Six slim measuring struts stand between the floor and a moving platform. Each needs a fixed support for its lower joint.

All sizes are from the joint's centre. The floor plate lies 55 mm below, with an M10 thread on the axis, 22 deep, and two Ø6 locating pins 16 mm either side of it, square to the joint's pin; they project 8 mm. The joint's cross is 28 wide and 18 high and turns on an unhardened steel pin of Ø8 × 45, which must not turn or creep in this piece. The strut's own fork comes down from above, a quarter turn round; its ears lie 14 to 24 mm from the axis and end 9 mm below the centre. The strut leans 22° about the joint's pin and swings 25° any way from there. The only load is the strut's weight, about 10 kg, and its inertia. 18 a year.

The load is tiny; what counts is that the joint's centre stays put. Aluminium 6061 is stiff enough and quick to cut. The post is a Ø48 round, turned and then forked on the mill.

The slot is 28.2 wide, which leaves the cross 0.1 mm each side. The strut's ears have corners √(24² + 9²) = 25.6 mm from the centre, so I cut the fork 27 mm deep and they clear its floor at any swing. The post's own ears are 18 wide with round ends, so that the two forks pass each other.

The pin's seat is reamed to 7.97, a firm press on the Ø8 pin, and all the turning happens in the cross. The pin takes about 4 kN in each ear. While it goes in, the far ear must be backed from outside, or it bends at its root, and a slit 0.1 mm shim must fill the gap on each side of the cross, or the near ear bends inward and grips the cross. The shims are drawn out afterwards.

One M10 screw goes down through the slot's floor, its head sunk 11 mm, out of the cross's way. Two reamed Ø6 holes underneath fix place and direction.

The model, in build123d:

```python
"""Lower post."""

import math
from dataclasses import dataclass
from build123d import *

EDGE = 0.5  # lead-in on every bore, spigot and shaft end
REAM = 0.3  # left for the reamer
PITCH = {3: 0.5, 4: 0.7, 5: 0.8, 6: 1, 8: 1.25, 10: 1.5, 12: 1.75, 16: 2}
CLEAR = {3: 3.2, 4: 4.5, 5: 5.5, 6: 6.6, 8: 9, 10: 11, 12: 13.5}
COUNTERBORE = {6: (11, 6.5), 8: (15, 8.5), 10: (18, 11), 12: (20, 13)}
COUNTERSINK = 2.24  # ISO 10642: head over thread


@dataclass(frozen=True)
class Holes:
    """Like holes in one face. kind: "drilled", "reamed", "bored" or "tapped"."""

    at: list
    d: float
    depth: float
    kind: str = "drilled"
    through: bool = False
    pitch: float = 0
    counterbore: tuple = ()
    countersink: float = 0

    @property
    def lead(self):
        return self.pitch or PITCH[self.d]

    @property
    def pilot(self):
        """Diameter and depth of the drill that goes first."""
        if self.kind == "tapped":
            return round(self.d - self.lead + 0.01, 1), self.depth + (0 if self.through else 2 * self.lead)
        if self.kind == "reamed":
            return round(self.d - REAM, 1), self.depth + (0 if self.through else 1)
        return self.d, self.depth


def clearance(at, thread, depth, head=None):
    """ISO 273 holes right through, plain, "counterbored" or "countersunk"."""
    return Holes(at, CLEAR[thread], depth, through=True, counterbore=COUNTERBORE[thread] if head == "counterbored" else (),
                 countersink=round(COUNTERSINK * thread, 1) if head == "countersunk" else 0)


def oblong(x0, x1, half, radius=0):
    """An outline: its corners counter-clockwise, each with its radius."""
    return [(x1, -half, radius), (x1, half, radius), (x0, half, radius), (x0, -half, radius)]


def stepped(z, *steps, bore=False, edge=EDGE):
    """A turned contour as (radius, z), rising from z through steps of (diameter, top), its outside corners chamfered."""
    into, points = edge if bore else -edge, []
    for k, (d, top) in enumerate(steps):
        low, high = (not 0 <= j < len(steps) or (steps[j][0] > d) == bore for j in (k - 1, k + 1))
        points += [(d / 2 + into, z), (d / 2, z + edge)] if low else [(d / 2, z)]
        points += [(d / 2, top - edge), (d / 2 + into, top)] if high else [(d / 2, top)]
        z = top
    return points


MIDDLE = [(0, 0)]
LOWER_POST_H = 55
FORK_D, FORK_IN, FORK_R, FORK_THROAT, PIN_D = 48, 14.1, 9, 27, 8
POST_DOWEL = (6, 16)  # a round pin places each post, and a diamond pin clocks it
PIN_SEAT = Holes(MIDDLE, PIN_D - 0.03, FORK_D, "reamed", True)
LOWER_POST = stepped(-LOWER_POST_H, (FORK_D, FORK_R))
LOWER_POST_BOLT = clearance(MIDDLE, 10, LOWER_POST_H - FORK_THROAT, "counterbored")
LOWER_POST_DOWELS, UPPER_POST_DOWELS = (Holes([(0, -y), (0, y)], POST_DOWEL[0], POST_DOWEL[1] / 2 + 2, "reamed") for y in (16, 20))


def radial(angle, z, d):
    """A frame on a cylinder of diameter d, its z pointing outward."""
    return Rot(0, 0, angle) * Pos(d / 2, 0, z) * Rot(0, 90, 0)


def under(z):
    """A frame on an underside, its z pointing down."""
    return Pos(0, 0, z) * Rot(180, 0, 0)


DOWN = (Align.CENTER, Align.CENTER, Align.MAX)


def rounded(outline):
    """An outline as lines and arcs: (start, end, centre or None, 1 if it turns left)."""
    arcs = []
    for before, (x, y, r), after in zip(outline[-1:] + outline[:-1], outline, outline[1:] + outline[:1]):
        here = Vector(x, y)
        a, b = (here - Vector(before[:2])).normalized(), (Vector(after[:2]) - here).normalized()
        turn = math.atan2(a.cross(b).Z, a.dot(b))
        back, left = r * math.tan(abs(turn) / 2), math.copysign(1, turn)
        arcs.append((here - a * back, here + b * back, here - a * back + Vector(-a.Y, a.X) * r * left, left))
    runs = []
    for arc, following in zip(arcs, arcs[1:] + arcs[:1]):
        runs += [arc, (arc[1], following[0], None, 0)]
    return [run for run in runs if (run[1] - run[0]).length > 1e-6]


def sketch(outline, plane=Plane.XY):
    with BuildSketch(plane) as face:
        with BuildLine():
            for start, end, centre, left in rounded(outline):
                if centre is None:
                    Line(start, end)
                else:
                    RadiusArc(start, end, -left * (start - centre).length)
        make_face()
    return face.sketch


def half_section(outside, inside=()):
    """What lies between two turned contours; the inner one may be blind, or missing."""
    (_, bottom), (_, top) = outside[0], outside[-1]
    core = list(inside[::-1]) or [(0, top), (0, bottom)]
    if inside and inside[0][1] > bottom:
        core = core[:-2] + [(core[-2][0], core[-1][1]), (0, core[-1][1]), (0, bottom)]
    with BuildSketch(Plane.XZ) as face:
        Polygon(*outside, *core, align=None)
    return face.sketch


def slab(outline, z0, z1, mode=Mode.ADD):
    extrude(sketch(outline, Plane.XY.offset(z0)), z1 - z0, dir=(0, 0, 1), mode=mode)


def drill(face, *groups, from_below=False):
    """Cuts holes against the z of a frame, or along it."""
    for holes in groups:
        with Locations(*(face * Pos(x, y) * (under(0) if from_below else Pos()) for x, y in holes.at)):
            Cylinder(holes.d / 2, holes.depth, align=DOWN, mode=Mode.SUBTRACT)
            for d, depth in filter(None, (holes.pilot if holes.pilot[1] > holes.depth else (), holes.counterbore)):
                Cylinder(d / 2, depth, align=DOWN, mode=Mode.SUBTRACT)
            mouth = holes.countersink or (holes.d + 2 * EDGE if holes.kind in ("reamed", "bored") else 0)
            if mouth:
                Cone(holes.d / 2 - 0.1, mouth / 2, (mouth - holes.d) / 2 + 0.1, align=DOWN, mode=Mode.SUBTRACT)


def cut_fork():
    """Two ears about the origin, and the pin's seat."""
    wide = FORK_D / 2 + 1
    flank = [(FORK_R, -FORK_THROAT, 0), (wide, -FORK_THROAT, 0), (wide, 2 * FORK_R, 0)]
    around = flank + [(-y, z, r) for y, z, r in flank[::-1]] + [(-FORK_R, FORK_R, FORK_R), (FORK_R, FORK_R, FORK_R)]
    extrude(sketch(around, Plane.YZ), wide, both=True, mode=Mode.SUBTRACT)
    slab(oblong(-FORK_IN, FORK_IN, wide), -FORK_THROAT, FORK_R, Mode.SUBTRACT)
    drill(radial(0, 0, FORK_D), PIN_SEAT)


with BuildPart() as post:
    revolve(half_section(LOWER_POST), Axis.Z)
    cut_fork()
    drill(Pos(0, 0, -FORK_THROAT), LOWER_POST_BOLT)
    drill(Pos(0, 0, -LOWER_POST_H), LOWER_POST_DOWELS, from_below=True)

result = post.part
```
